- The turning half of a hand mill's grinding pair, for maize and coffee.
- Datum: the plane of its tooth tips.
- Shaft: a 26 mm nose ends 4.4 mm behind the datum and reaches 2.6 mm in front of it. From the nose's end the shaft is 12.46 mm in diameter to 11 mm behind the datum, then M12 × 1.25 to 20.5 mm. A 24 mm washer, 2.5 thick, and a 6 mm nut go there.
- The nose has two opposite pockets, 10 wide and 5.8 deep, open outward, with floors 7.5 from the axis.
- The shaft turns clockwise, seen facing this burr's teeth.
- Opposite: a fixed burr with a 91 mm toothed face and a 38 mm eye. It is level outside 36 mm radius and falls 0.1 mm per mm inside. Its 60 ridges run 12 mm to one side of the axis.
- A frame passes 51 mm from the axis.
- 500 N thrust, 11 N m running, 30 N m in a jam.
- 5,000 a year, at low cost.

Sixty ridges are too many to cut at this cost, so they are cast. The iron is poured with the teeth down on chills, which leave them hard and white while the hub stays grey and machinable. Only the tips are ground.

The diameter is 89 mm, so the whole rim faces the fixed burr's teeth. The ridges repeat the fixed burr's pattern; face to face the two sets cross and shear. Tips are 0.9 mm wide. Twelve furrows ramp up from the central cup to crack whole kernels first.

The 31 mm cup clears the shaft's nose. In it, a 19 mm seat is faced 4.4 mm behind the tips and the bore is reamed to 12.5 mm. The tips are ground true to that seat, and the hub is 12 mm thick.

Two lugs, 8 mm wide, run into the cup's wall. In a jam each takes about 30 / (2 × 0.011) = 1.4 kN, or 29 MPa of shear over 8 × 6 mm.

The model, in CadQuery:

```python
"""Running burr."""

import math
import cadquery as cq

DRAFT = 1.5
STOCK, GRIND_STOCK = 1.5, 0.4  # on cast faces that are cut, or only ground
RUNNER_D, RUNNER_RIM_T, RUNNER_HUB_D, RUNNER_T = 89, 5.5, 26, 12
RUNNER_BACK = (16, -10.5, 3), (26, -7.5, 10)  # the sweep of its back from hub to rim
LAND_R = 36
DISH = 0.1
TEETH, TOOTH_OFFSET, TOOTH_TIP, TOOTH_FLANKS = 60, 12, 0.9, (15, 40)  # ridges with a ground tip, steep where they cut
TOOTH_HEIGHTS = (17, 0.6), (25, 1.4), (34, 1.8), (46, 1)  # along a ridge; they run out low, which sets the finest meal
FURROWS, FURROW_W, FURROW_H, FURROW_OFFSET = 12, 9, 5.5, 5
CUP_D = 31
CUP_DEPTH = 5.4
RUNNER_BORE = 12.5
RUNNER_SEAT_D = 19  # the faced boss in the cup, which the nut clamps to the shaft's nose
DOG_W, DOG_H, DOG_R = 8, 5.3, 7  # the two driving lugs
NOSE_PLAY = 1


def outline(*corners):
    """A face through corners (x, y), or (x, y, radius) where they are rounded."""
    points = [cq.Vector(*corner[:2]) for corner in corners]
    face = cq.Face.makeFromWires(cq.Wire.makePolygon(points, close=True))
    for x, y, *radius in corners:
        if radius:
            vertex = min(face.Vertices(), key=lambda v: (v.Center() - cq.Vector(x, y)).Length)
            face = face.fillet2D(radius[0], [vertex])
    return face


def revolved(*corners):
    """A round body about z, from corners (r, z) or (r, z, radius)."""
    return (
        cq.Workplane(obj=outline(*corners))
        .revolve(360, (0, 0, 0), (0, 1, 0))
        .rotate((0, 0, 0), (1, 0, 0), 90)
    )


def burr_grooves():
    """For a face at z = 0, swept back against the turning: ramped furrows that crack and feed, and the grooves between the ridges."""
    start = cq.Plane((CUP_D / 2 - 3, -FURROW_OFFSET, -FURROW_H), (0, 1, 0), (1, 0, 0))
    section = outline((0, 0, 1), (1.4 * FURROW_W, 2 * FURROW_H), (-0.6 * FURROW_W, 2 * FURROW_H))
    run = LAND_R - CUP_D / 2 + 6
    furrow = cq.Solid.extrudeLinear(section.moved(start.location), cq.Vector(run, 0, FURROW_H))

    steep, back = (math.tan(math.radians(angle)) for angle in TOOTH_FLANKS)
    top = GRIND_STOCK + 0.2
    sections = []
    for x, height in TOOTH_HEIGHTS:
        width = x * math.tau / TEETH - TOOTH_TIP
        tip = min(0, math.hypot(x, TOOTH_OFFSET) - LAND_R) * DISH
        corners = [
            (back * height - width / 2, -height),
            (width / 2 - steep * height, -height),
            (width / 2 + steep * top, top),
            (-width / 2 - back * top, top),
        ]
        sections.append(
            cq.Wire.makePolygon([cq.Vector(x, y - TOOTH_OFFSET, z + tip) for y, z in corners], close=True)
        )
    tooth = cq.Solid.makeLoft(sections, True)

    return [
        [groove.rotate(cq.Vector(0, 0, 0), cq.Vector(0, 0, 1), i * 360 / count) for i in range(count)]
        for groove, count in ((furrow, FURROWS), (tooth, TEETH))
    ]


def driving_lug():
    """It stands on z = 0 and runs along y into the wall of the running burr's cup."""
    length = CUP_D / 2 + 1 - DOG_R
    base = cq.Workplane("XY", origin=(0, 0, -0.5)).box(DOG_W + 2, CUP_D + 4, 0.5, centered=(True, True, False))
    return (
        cq.Workplane("XY", origin=(0, DOG_R + length / 2, 0))
        .placeSketch(cq.Sketch().rect(DOG_W, length).vertices().fillet(1))
        .extrude(DOG_H, taper=DRAFT)
        .union(base)
        .edges(cq.selectors.BoxSelector(
            (-DOG_W / 2 - 0.5, DOG_R - 0.5, -0.1), (DOG_W / 2 + 0.5, DOG_R + length + 0.5, 0.1)
        ))
        .fillet(0.7)
    )


def running_burr_casting():
    """Teeth up, with their tips at z = 0; two driving lugs and the seat's boss stand in the hub's cup."""
    back, land = -RUNNER_T - STOCK, LAND_R + GRIND_STOCK / DISH
    burr = revolved(
        (0, back), (RUNNER_HUB_D / 2 - 0.5, back), *RUNNER_BACK,
        (RUNNER_D / 2 - 0.6, -RUNNER_RIM_T - 0.4), (RUNNER_D / 2, -RUNNER_RIM_T), (RUNNER_D / 2 - 0.2, GRIND_STOCK), (land, GRIND_STOCK),
        (CUP_D / 2 + 1, (CUP_D / 2 + 1 - LAND_R) * DISH), (CUP_D / 2 - 1, -CUP_DEPTH), (0, -CUP_DEPTH),
    )
    for grooves in burr_grooves():
        burr = burr.newObject([burr.val().cut(*grooves).clean()])
    lug = driving_lug().translate((0, 0, -CUP_DEPTH))
    boss = (
        cq.Workplane("XY", origin=(0, 0, -CUP_DEPTH))
        .circle(RUNNER_SEAT_D / 2 - 0.2)
        .extrude(NOSE_PLAY + STOCK, taper=2 * DRAFT)
    )
    return burr.union(lug).union(lug.rotate((0, 0, 0), (0, 0, 1), 180)).union(boss)


result = (
    running_burr_casting()
    .intersect(cq.Workplane("XY").circle(RUNNER_D).extrude(-RUNNER_T))  # hub faced, teeth ground
    .pushPoints([(0, 0)])
    .cboreHole(RUNNER_BORE, RUNNER_SEAT_D, CUP_DEPTH - NOSE_PLAY)
)
```
